Front shell of a handheld field controller, used in gloves and rain (IP65). Coordinates (u right, v up) in mm; w is height over the rear plane.

- Touch screen: visible area 73 x 55 at (-22.5, 0), module 80 x 61 x 4, bonded from behind.
- Rubber keys: eleven of 9.4 x 6.2, pitch 12.3 x 11.7 from (34, 29.5), the twelfth 7.4 x 6.2 at (59.7, -5.6); three 7.6 x 6.4 at u 71, down from v 23.4 by 11.7; two 7.4 x 7.4 at (29.7, -18) and (29.7, -29.4); one 7.2 x 19 at (62.6, -23.7); round cursor 20.6 at (46.2, -23.7); power 6.5 square at (-76, 23.6).
- Key web's front: w 28. Board's front: w 22.6, seven screws.
- Rear shell: meets a 3.2 mm wide gasket at w 9; eight screws at (±78, 38), (±26, 42.5), (±77, -33), (±26, -40.3).
- 2,000 a year.

Everything the user touches comes through one face, so I stack from there. The key web lies at w 28, and a 2 mm wall puts the outside at w 30. The shell is then 21 mm deep from the joint and 176 mm wide, with crowned sides that draw from a plain two-plate mould.

PC-ABS takes drops in the cold. Key openings are 0.25 mm larger than the keys on each side, enough for them to move freely. The screen's opening is bevelled, so that a finger reaches its edge.

All screws enter from behind, so none breaks the face. Eight bosses run from the face down to the joint, spread round the edge to squeeze the gasket; seven short ones, 5.4 mm high, hold the board at its distance from the keys. Each is 4.6 mm across, cored for 2.2 mm thread-forming screws. The eight long ones are cored 19.6 mm deep, to w 28.6 like the short ones. The screws reach only 7 mm into them, but with cores 8 mm deep the 11 mm next to the face would be solid, up to 5 mm thick on a 2 mm wall, and would leave sink marks in the face.

One risk is open. Each of these cores takes a pin 19.6 mm long, 1.8 mm thick at its root and 1.4 mm at its tip, which the melt will bend if it fills the boss unevenly: 1 MPa more on one side moves the tip by 0.3 mm. The mouldmaker must say before the mould is made whether such pins will stand. If they won't, the lead engineer has to decide on a change to both shells at once: these eight bosses 8 mm high, ending at w 20, and the rear shell's screw bosses rising from w 9 to w 20 to meet them, 7 mm across at the tip to clear the side wall, with their screw seats 11 mm higher, so that the same screws fit.
 Six shallow grooves near the upper right edge are for the thumb.

CAD program (CadQuery, mm):

```python
"""Controller front."""

import math
import cadquery as cq

WALL = 2
PILOT_D, BOSS_D = 1.7, 4.6  # boss for a 2.2 mm thread-forming screw
BOARD_T = 1.6
CONTROLLER = [(-83.5, -43.5, 8), (0, -50.5, 400), (83.5, -43.5, 8), (88, 5, 600), (88, 57, 7), (-88, 57, 7), (-88, 5, 600)]
CONTROLLER_JOINT = 9
CONTROLLER_FACE = 30
CONTROLLER_FLANKS = [4, 4, 1, 1, 8, 1, 1]
SCREEN_AT, SCREEN = (-22.5, 0), (73, 55)
KEYS = ([((34 + 12.3 * c, 29.5 - 11.7 * r), 9.4, 6.2) for r in range(4) for c in range(3) if (r, c) != (3, 2)] + [((59.7, -5.6), 7.4, 6.2)]
        + [((71, 23.4 - 11.7 * r), 7.6, 6.4) for r in range(3)] + [((29.7, -18 - 11.4 * r), 7.4, 7.4) for r in range(2)] + [((62.6, -23.7), 7.2, 19)])
STYLUS_V, STYLUS_DEPTH = 46.5, 0.8
CURSOR_AT, CURSOR_D, POWER_AT, POWER_KEY = (46.2, -23.7), 20.6, (-76, 23.6), 6.5
SHELL_SCREWS = [(way * x, v) for x, v in ((78, 38), (26, 42.5), (77, -33), (26, -40.3)) for way in (-1, 1)]
KEY_BOARD_W, KEY_BOARD_SCREWS = 21, [(-69, -22), (-69, 12), (21, 28), (21, -9), (21, -32), (72.5, -14), (71, 33)]


def outline(corners, z):
    """The wire of a polygon whose corners (u, v, radius) are rounded, at a height."""
    arcs, edges = [], []
    for before, corner, after in zip(corners[-1:] + corners[:-1], corners, corners[1:] + corners[:1]):
        at, radius = cq.Vector(*corner[:2]), corner[2]
        back, on = (cq.Vector(*before[:2]) - at).normalized(), (cq.Vector(*after[:2]) - at).normalized()
        half, inward = back.getAngle(on) / 2, (back + on).normalized()
        centre, reach = at + inward * (radius / math.sin(half)), radius / math.tan(half)
        arcs.append((at + back * reach, centre - inward * radius, at + on * reach))
    for (start, middle, end), following in zip(arcs, arcs[1:] + arcs[:1]):
        edges.append(cq.Edge.makeThreePointArc(start, middle, end))
        edges.append(cq.Edge.makeLine(end, following[0]))
    return cq.Wire.assembleEdges(edges).moved(cq.Location((0, 0, z)))


def inset(corners, by, concentric=True):
    """An anticlockwise polygon with its sides moved inward; by has one distance for the side after each corner."""
    moved = []
    for k, (u, v, radius) in enumerate(corners):
        at = cq.Vector(u, v)
        come = (at - cq.Vector(*corners[k - 1][:2])).normalized()
        go = (cq.Vector(*corners[(k + 1) % len(corners)][:2]) - at).normalized()
        at += (go * by[k - 1] - come * by[k]) * (1 / come.cross(go).z)
        if concentric:
            radius -= min(by[k - 1], by[k])
        moved.append((at.x, at.y, radius))
    return moved


def lean(depth, draft):
    return depth * math.tan(math.radians(draft))


def rounded(width, height, radius):
    return cq.Sketch().rect(width, height).vertices().fillet(radius)


def face(at):
    return cq.Workplane("XY", origin=(at[0], at[1], CONTROLLER_FACE))


def pocket(at, width, height, radius, depth):
    return face(at).rect(width, height).extrude(-depth).edges("|Z").fillet(radius)


def rods(z, places, d, height, draft):
    """Round posts or holes upward from a level, narrowing by the draft."""
    rod = cq.Solid.makeCone(d / 2, d / 2 - lean(height, draft), height)
    return cq.Workplane("XY", origin=(0, 0, z)).pushPoints(places).eachpoint(lambda loc: rod.moved(loc))


def screw_bosses(body, z, places, height, draft=0.6):
    """Cored bosses for thread-forming screws; z is their free end and the height runs to the wall."""
    body = body.union(rods(z, places, BOSS_D, height + 0.5, -draft))
    return body.cut(rods(z, places, PILOT_D + 0.1, height + 0.6, draft))


INNER_FACE = CONTROLLER_FACE - WALL


def front_shell_form(wall=0):
    """A crowned body: its sides curve in by the flanks and end in a rounded edge. With a wall, the room inside it."""
    past = 1 if wall else 0
    base = inset(CONTROLLER, [wall] * len(CONTROLLER))
    sections = []
    for share, spread in ((0, 0), (0.5, 0.4), (1, 1)):
        rim = inset(base, [f * spread for f in CONTROLLER_FLANKS], concentric=False)
        rise = (CONTROLLER_FACE - CONTROLLER_JOINT - wall) * share - past * (1 - share)
        sections.append(outline(rim, CONTROLLER_JOINT + rise))
    return cq.Workplane(obj=cq.Solid.makeLoft(sections)).faces(">Z").edges().fillet(4 - wall)


shell = front_shell_form().cut(front_shell_form(WALL))

shell = shell.cut(pocket(SCREEN_AT, *SCREEN, 1.5, WALL))
shell = shell.cut(
    face(SCREEN_AT)
    .placeSketch(
        rounded(SCREEN[0] + 4.5, SCREEN[1] + 4.5, 3),
        rounded(*SCREEN, 1.5).moved(cq.Location((0, 0, -1.3))),
    )
    .loft()
)
for at, width, height in KEYS:
    shell = shell.cut(pocket(at, width + 0.5, height + 0.5, 2.2, WALL))
shell = shell.cut(face(CURSOR_AT).circle((CURSOR_D + 0.5) / 2).extrude(-WALL))
shell = shell.cut(pocket(POWER_AT, POWER_KEY + 0.5, POWER_KEY + 0.5, 1.7, WALL))
shell = shell.cut(pocket((POWER_AT[0] - 7, POWER_AT[1]), 24, 10, 2, 0.7))

narrowing = lean(STYLUS_DEPTH, 3)
for k in range(6):
    shell = shell.cut(
        face((69 + 2.6 * k, STYLUS_V))
        .placeSketch(
            rounded(1.6, 2.4, 0.5),
            rounded(1.6 - 2 * narrowing, 2.4 - 2 * narrowing, 0.5 - narrowing).moved(cq.Location((0, 0, -STYLUS_DEPTH))),
        )
        .loft(ruled=True)
    )

shell = screw_bosses(shell, CONTROLLER_JOINT, SHELL_SCREWS, INNER_FACE - CONTROLLER_JOINT)  # cored right through, against sink marks in the face
shell = screw_bosses(shell, KEY_BOARD_W + BOARD_T, KEY_BOARD_SCREWS, INNER_FACE - KEY_BOARD_W - BOARD_T)

result = shell
```
